In a radio-controlled toy truck this gear turns the motor's drive 90 degrees onto the rear axle, 1.4 times slower. Distances run from the point where the two shaft lines cross.

- Mate: a 28-tooth straight bevel crown in PA6, module 1 where the pitch diameters are 20 and 28 mm, 20 degree pressure angle.
- The crown's cage, 10.9 mm in radius, turns about the axle line.
- Drive shaft: a cross axle 4.7 mm across with 1.86 mm arms, ending 12.1 mm from the crossing. A child pushes the gear on and pulls it off.
- A flat bearing rail behind the gear has its face at 21 mm and takes the thrust. Side rails stand 12.3 mm either side of the shaft.
- Torque 0.068 N m stalled; 560 rpm free. It runs dry, indoors.
- 50,000 a year.

A 1.4:1 step against 28 teeth means 20 teeth. I mould the gear in acetal, which runs dry against a PA6 crown.

The teeth start 11.2 mm from the crossing, 0.3 mm clear of the cage, and end at 16 mm. A 21.4 mm cylinder trims their heels, so about 2.7 mm of the face keeps its full depth. Even if that carries everything, 7.7 N on it gives about 10 MPa at the root, far below what acetal takes.

An 8.4 mm hub runs back to 20.8 mm. The mesh pushes the gear away from the crown, and the hub meets the rail after 0.2 mm, so the teeth stay engaged.

The cross hole goes right through. One of its slots narrows to 4.65 mm at the waist, which grips the 4.7 mm axle yet lets go by hand. A ring-shaped groove in the front, 2.8 mm deep, leaves walls of about 1.3 mm at that face, in place of a thick core that would sink. The gate is on a tooth's heel.

The part in CadQuery (millimetres):

```python
"""Bevel pinion."""

import math
import cadquery as cq

WIDE = 7.4
CROSS_GRIP, CROSS, CROSS_ARM = 4.65, 4.78, 1.9  # cross hole at its waist: one slot grips the axle's tips and the ring gives, so it slides at about 10 N
DRAFT = 0.6
SLOPE = math.tan(math.radians(DRAFT))
BEVEL_TEETH = 20
CROWN_TEETH = 28
DIFF_R = 10.9


def turned(*outline):
    """A solid of revolution about Z from (radius, z) corners."""
    return cq.Workplane("XZ").polyline(outline).close().revolve(360, (0, 0, 0), (0, 1, 0))


def post(d, start, end):
    """A round post or hole along Z that is d across at start and has draft toward end."""
    return turned((0, start), (d / 2, start), (d / 2 - abs(end - start) * SLOPE, end), (0, end))


def cross_section(across, arm, narrow, z):
    """Two arms with round tips, at height z; the one along Y is narrow less across."""
    a, rx, ry = arm / 2, across / 2, (across - narrow) / 2
    x, y = math.sqrt(rx**2 - a**2), math.sqrt(ry**2 - a**2)
    return (
        cq.Workplane("XY", origin=(0, 0, z))
        .moveTo(x, -a)
        .threePointArc((rx, 0), (x, a))
        .lineTo(a, a)
        .lineTo(a, y)
        .threePointArc((0, ry), (-a, y))
        .lineTo(-a, a)
        .lineTo(-x, a)
        .threePointArc((-rx, 0), (-x, -a))
        .lineTo(-a, -a)
        .lineTo(-a, -y)
        .threePointArc((0, -ry), (a, -y))
        .lineTo(a, -a)
        .close()
        .val()
    )


def cross_socket(depth):
    """A cross hole that widens from z = 0 to its mouth."""
    grow = 2 * depth * SLOPE
    sections = [cross_section(CROSS + more, CROSS_ARM + more, CROSS - CROSS_GRIP, z) for z, more in ((0, 0), (depth, grow))]
    return cq.Workplane(obj=cq.Solid.makeLoft(sections, True))


def cross_bore(high):
    return cross_socket(high / 2).mirror("XY", union=True)


PRESSURE = math.radians(20)


def flank(teeth, module, low, high, backlash=0.15):
    """(radius, half the tooth's angle) along an involute, from low to high modules off the pitch circle."""
    pitch = teeth * module / 2
    involute = lambda a: math.tan(a) - a
    half = lambda r: (math.pi - backlash) / (2 * teeth) + involute(PRESSURE) - involute(math.acos(min(1, pitch * math.cos(PRESSURE) / r)))
    return [(r, half(r)) for r in (pitch + module * (low + (high - low) * k / 5) for k in range(6))]


def toothed(teeth, side, z):
    """The outline of a ring of teeth with that flank, at height z."""
    point = lambda r, a: cq.Vector(r * math.cos(a), r * math.sin(a), z)
    (root, wide), (tip, narrow), step, edges = side[0], side[-1], 2 * math.pi / teeth, []
    for a in (step * k for k in range(teeth)):
        edges += [
            cq.Edge.makeSpline([point(r, a - half) for r, half in side]),
            cq.Edge.makeThreePointArc(point(tip, a - narrow), point(tip, a), point(tip, a + narrow)),
            cq.Edge.makeSpline([point(r, a + half) for r, half in side[::-1]]),
            cq.Edge.makeThreePointArc(point(root, a + wide), point(root, a + step / 2), point(root, a + step - wide)),
        ]
    return cq.Wire.assembleEdges(edges)


def bevel_cone(teeth, mate, front, back):
    """Straight bevel teeth whose apex is the origin, between the planes z = -front and z = -back."""
    cone = math.atan2(teeth, mate)
    virtual, length = teeth / math.cos(cone), math.hypot(teeth, mate) / 2
    side = [(math.tan(cone + math.atan((r - virtual / 2) / length)), half / math.cos(cone)) for r, half in flank(virtual, 1, -1.15, 0.9, 0.2)]
    outlines = [toothed(teeth, [(r * h, a) for r, a in side], -h) for h in (back, front)]
    return cq.Workplane(obj=cq.Solid.makeLoft(outlines, True))


front, back, end = DIFF_R + 0.3, 16, 20.8
result = (
    bevel_cone(BEVEL_TEETH, CROWN_TEETH, front, back)
    .intersect(post(21.4, -back, -front))
    .union(post(WIDE + 1, -back, -end))
    .cut(turned((3.8, -front), (5.6, -front), (5.5, 2 - back), (3.9, 2 - back)))
    .cut(cross_bore(10).translate((0, 0, -back)))
)
```
